This piece sits between a robot's turning hub and its arm. It carries the arm and houses the joint between slip-ring leads and arm cables. Datum: underside and swing axis, arm along x; mm.

- Hub below: 82 across, with a 36 pilot 2 high. M5 threads at radius 23, at 0, 60, 120 and 180°. Leads rise through a slot in its middle, 28 along x and 12 wide.
- Arm saddle above, at z 25: the M5 screws come down through it. Two 4 mm dowels at (±32, -16). Conduits enter at (0 and ±34, -50).
- Plug pairs: 10 wide, 20 long, with ears that straddle a 2.5 mm wall at y -19. Stacks at x -14 and 0 are 15 high, the one at x 14 is 4.

Fitters must reach the plugs from below with the arm in place. The arm presses with 50 N, 306 from the axis. 200 a year.

It has to be a stiff spacer and a cable box at once. I mill it from a 6061 block in two set-ups. The cable gallery is cut 19 mm deep from above and needs no lid, because the saddle closes it. A 6 mm floor remains.

All four screws lie on the side away from the gallery or level with the axis. Pressing tips the arm about the neck's edge, 29 mm behind the axis. The most loaded M5 then sees about 190 N, which is small for its size.

The wall at y -19 is left standing in the gallery, with three slots 10.1 mm wide for the plugs.

The window underneath is 60 x 14 mm, centred at y -51.5. Its inner edge is at 44.5 mm, just outside the 41 mm radius of the hub, so a finger gets in. A recess 3 mm deep with two M3 threads takes a flush cover.

The model, in build123d:

```python
"""Manifold. Origin on the swing axis, 90 below the underside: the brief's z 0 is z 90 here."""

import math
from build123d import *

CLEAR = {1.6: 1.8, 2: 2.4, 2.5: 2.9, 3: 3.4, 4: 4.5, 5: 5.5, 6: 6.6}  # ISO 273 clearance holes
LEAD_IN = 0.5  # chamfer on seats and spigots
TIGHT_PIN = 0.02
UP = (0, 0, 1)
DOWN = (0, 0, -1)
HANGING = (Align.CENTER, Align.CENTER, Align.MAX)


def ring_of(radius, angles):
    return [(radius * math.cos(math.radians(a)), radius * math.sin(math.radians(a))) for a in angles]


def pair(x, y):
    return [(-x, y), (x, y)]


ROOM_CORNER = 3.2
MANIFOLD_Z = 90
SADDLE_Z = 115
CABLE_BORE = 30
TOP_PILOT = 36
PILOT_H = 2
SADDLE_SCREWS, SADDLE_DOWELS = ring_of(23, (0, 60, 120, 180)), pair(32, -16)
MANIFOLD_W, MANIFOLD_FRONT, MANIFOLD_D, MANIFOLD_R = 102, -65, 32, 10
NECK_R, GALLERY_Z = 29, 96
GALLERY = [(44, -59), (44, -39), (23.5, -27.5), (23.5, -4)]  # its right side
PLUG_WALL_Y, PLUG_WALL_T, PLUG_PITCH = -19, 2.5, 14  # the arm's cables plug into the slip ring's leads at a slotted wall
PLUG_SLOTS = [(k * PLUG_PITCH, PLUG_WALL_Y) for k in (-1, 0, 1)]  # radial slide, lift slide, gripper
LINK_W = 10
WINDOW_Y, WINDOW, WINDOW_COVER, WINDOW_COVER_T = -51.5, (60, 14, 6.5), (86, 20, 6.5), 3  # a finger reaches them from below
WINDOW_SCREWS = pair(37, WINDOW_Y)


def at(point, way=UP):
    return Location(Plane(origin=point, z_dir=way))


def level(points, z, way=UP):
    return [at((x, y, z), way) for x, y in points]


def bore(places, d, depth, lead_in=0):
    with Locations(*places):
        Cylinder(d / 2, depth, align=HANGING, mode=Mode.SUBTRACT)
        if lead_in:
            Cone(d / 2, d / 2 + lead_in, lead_in, align=HANGING, mode=Mode.SUBTRACT)


corner = Vector(MANIFOLD_W / 2 - MANIFOLD_R, MANIFOLD_FRONT + MANIFOLD_D - MANIFOLD_R)
lean = math.atan2(corner.Y, corner.X) + math.acos((NECK_R - MANIFOLD_R) / corner.length)  # the flanks run in to the round neck
side = [(MANIFOLD_W / 2, MANIFOLD_FRONT), (MANIFOLD_W / 2, corner.Y + MANIFOLD_R * math.tan(lean / 2))]
with BuildPart() as part:
    with BuildSketch(Plane.XY.offset(MANIFOLD_Z)) as outline:
        Polygon(*side, (0, NECK_R / math.sin(lean)), *[(-x, y) for x, y in side[::-1]], align=None)
        fillet(outline.vertices().sort_by(Axis.Y)[:4], MANIFOLD_R)
        fillet(outline.vertices().sort_by(Axis.Y)[-1], NECK_R)
    extrude(amount=SADDLE_Z - MANIFOLD_Z)
    with BuildSketch(Plane.XY.offset(GALLERY_Z)) as gallery:  # cable gallery
        Polygon(*GALLERY, *[(-x, y) for x, y in GALLERY[::-1]], align=None)
        fillet(gallery.vertices(), 6.5)
        with Locations((0, PLUG_WALL_Y)):
            Rectangle(MANIFOLD_W, PLUG_WALL_T, mode=Mode.SUBTRACT)
        fillet(gallery.vertices().filter_by_position(Axis.Y, PLUG_WALL_Y - PLUG_WALL_T, PLUG_WALL_Y + PLUG_WALL_T), ROOM_CORNER)
        with Locations(*PLUG_SLOTS):
            Rectangle(LINK_W + 0.1, PLUG_WALL_T)
    extrude(amount=SADDLE_Z - GALLERY_Z, mode=Mode.SUBTRACT)
    for size, depth in ((WINDOW_COVER, WINDOW_COVER_T), (WINDOW, GALLERY_Z - MANIFOLD_Z)):
        with BuildSketch(Plane.XY.offset(MANIFOLD_Z)):
            with Locations((0, WINDOW_Y)):
                RectangleRounded(*size)
        extrude(amount=depth, mode=Mode.SUBTRACT)
    bore(level(WINDOW_SCREWS, GALLERY_Z), 3, GALLERY_Z - MANIFOLD_Z)
    bore([at((0, 0, SADDLE_Z))], CABLE_BORE, SADDLE_Z - MANIFOLD_Z)
    bore([at((0, 0, MANIFOLD_Z), DOWN)], TOP_PILOT, PILOT_H + 0.2, LEAD_IN)
    bore(level(SADDLE_SCREWS, SADDLE_Z), CLEAR[5], SADDLE_Z - MANIFOLD_Z)
    bore(level(SADDLE_DOWELS, SADDLE_Z), 4 - TIGHT_PIN, SADDLE_Z - MANIFOLD_Z)

result = part.part
```
